- The sealing ring on the outlet side of a ball valve.
- Datum: ball centre, distances outward along the flow, mm.
- Ball: 76 across, smooth and hard. When shut, its drive slot runs along the flow at 30 and more from the flow axis, and its two flat ends stand 28 to each side.
- Holder: pocket 68.2 across with its flat floor at 33, and a 51 waterway through the floor.
- An O-ring of 60 × 2.5 goes behind the seat. It seals the seat to the holder and pushes it onto the ball at low pressure; it wants a squeeze of 10 to 30%.
- Thrust from the ball: 3.8 kN in use, at 16 bar; 5.7 kN at proof, at 24 bar. The same water stands round the seat, up to the O-ring.
- The ball turns under full thrust by hand, so friction must be low, without grease.
- Water, foam, −30 to +50 °C; 9,000 a year.

Low friction without grease points to PTFE, turned from tube. It is soft, so the areas decide the shape.

The face is cut to the ball's own radius of 38 mm and touches it from 25.5 to 29.5 mm off the axis, just short of the drive slot. Less the strips that the ball's flat ends miss, that is about 650 mm²: 6 MPa in use and 9 MPa at proof, where PTFE yields at about 10.

Behind, a broad heel from 25.5 to 30.5 mm carries the thrust on 880 mm². The water adds to the ball's 3.8 kN: it presses on the seat itself between the ball's contact, at 27.5 mm on average, and the O-ring's inside at 30.5 mm, with 0.9 kN. That makes 4.7 kN or 5.3 MPa in use, and 8 MPa at proof. It stops 0.2 mm short of the pocket's floor, so at low pressure the seat rides on the O-ring; under load it moves back onto the heel, and the rubber is spared.

The O-ring sits on a step outside the heel, 2 mm from the floor, which squeezes it by a fifth. The step is 61 mm across, so the ring is stretched on and stays there during assembly.

CAD program (CadQuery, mm):

```python
"""Seat. Bears the shut ball on a broad heel. Its O-ring lies outside the ball's contact, so trapped water lifts the seat and escapes."""

from math import sqrt
import cadquery as cq

BALL_R = 38
SEAT_R, SEAT_LIP_R, SEAT_RING_R, SEAT_U, SEAT_FLOAT = 34, 29.5, 30.5, 33, 0.2
THROAT_R = 25.5
GROOVE_DEPTH = 2
SEAT_FACE = sqrt(BALL_R**2 - SEAT_LIP_R**2)


def seat_ring(*back):
    """A ring that fits the ball, from the outline of its rim and back."""
    return (
        cq.Workplane("XZ")
        .polyline([(THROAT_R, SEAT_FACE), *back])
        .close()
        .revolve(360, (0, 0, 0), (0, 1, 0))
        .cut(cq.Workplane("XY").sphere(BALL_R))
    )


step, heel = SEAT_U - GROOVE_DEPTH, SEAT_U - SEAT_FLOAT

result = seat_ring((SEAT_R, SEAT_FACE), (SEAT_R, step), (SEAT_RING_R, step), (SEAT_RING_R, heel), (THROAT_R, heel))
```
